- Prop under a small seat that sticks out from the rear of a sheet folder's lower beam and carries one end of a gauge beam.
- Datum: the corner where the seat's underside meets the beam's sloping rear plate. The seat runs 164 level to the rear. Below the corner the plate falls away forward, 26° from upright, so the two faces stand at 116°.
- The seat is a flat bar 150 wide and 20 thick; its outer 80 are milled down to 15 after welding. Two screws come through it 129 from the corner, 62 each side of the middle.
- In service the seat carries about 0.7 kN down, by estimate. On the middle one the gauge's drive also pushes up to 6 kN fore and aft.
- The seat's top is milled after welding. Take 2 kN of cutter force at its far edge; it should not spring away.
- Dusty workshop. Quantity: 180 a year.

Milling sets the task: in service little presses down, and the drive pushes along the bar. Without a prop, the 20 mm bar would spring down at its far edge by 2000 × 164³ / (3 × 210,000 × 100,000) = 0.14 mm under the cutter, or 0.16 mm once it is thinned, and the finished seat would slope.

One upright plate under the middle stops that along the middle. It is 12 mm S235, profile-cut and welded to both faces. Its inner corner is sharp, so it goes in before the seat's underside is welded to the beam, and that seam stops at each side of it. It reaches 154 along the seat, 10 short of the edge, which leaves room to carry the weld round its end. It ends 136 below the corner, so the prop is nearly as deep as it is long.

It does not hold the seat's far corners. With the 2 kN there, 75 to the side, the thinned bar still twists down by about 2000 × 75² × (84 / 400,000 + 80 / 168,750) / 80,000 = 0.10 mm. So the seat is milled in two cuts. The first may press with the full 2 kN and leaves 0.2 mm on, or 0.3 at the far corners, which spring back up by the 0.10. The last takes this off at 0.1 mm a tooth, with about 0.3 × 0.1 × 3000 = 90 N on each, or 0.36 kN with four teeth in the cut. It is kept to 0.4 kN at most, which leaves 0.02 mm. The frame's designer is asked to put both cuts on the milling drawing.

The free edge runs straight between the two ends. Both are cut off 15 wide instead of running out to a point, because a thin tip would burn away in welding.

At 12 thick on the centreline it keeps far from the screws at 62.

The part in build123d (millimetres):

```python
"""Seat gusset, drawn from the machine's zero: x runs forward, y up, and z = 0 is the plate's middle.

The corner between seat and sloping plate lies at x = -165.65, y = 836.
"""

import math
from build123d import *

def tan(degrees):
    return math.tan(math.radians(degrees))


FRONT_Y = (-32, -7)
FRONT_Z = (480, 1052)
DECK_Z = (FRONT_Z[1], 1075)
BRACE_ANGLE = 26
BRACE_TOP_Y = -271
BRACE_FOOT = DECK_Z[0] - (FRONT_Y[0] - BRACE_TOP_Y) / tan(BRACE_ANGLE)
RIB_T = 12
SEAT = (150, 15)
SEAT_Z = 851
SEAT_REAR = -330


def outline(*corners):
    with BuildSketch() as shape:
        Polygon(*corners, align=None)
    return shape.sketch


def brace_y(z):
    """The outer face of the lower beam's slanted plate at a height."""
    return FRONT_Y[0] - (z - BRACE_FOOT) * tan(BRACE_ANGLE)


top, foot = SEAT_Z - SEAT[1], 700
with BuildPart() as gusset:
    extrude(outline((SEAT_REAR + 10, top), (SEAT_REAR + 10, top - 15), (brace_y(foot) - 15, foot), (brace_y(foot), foot), (brace_y(top), top)), RIB_T / 2, both=True)

result = gusset.part
```
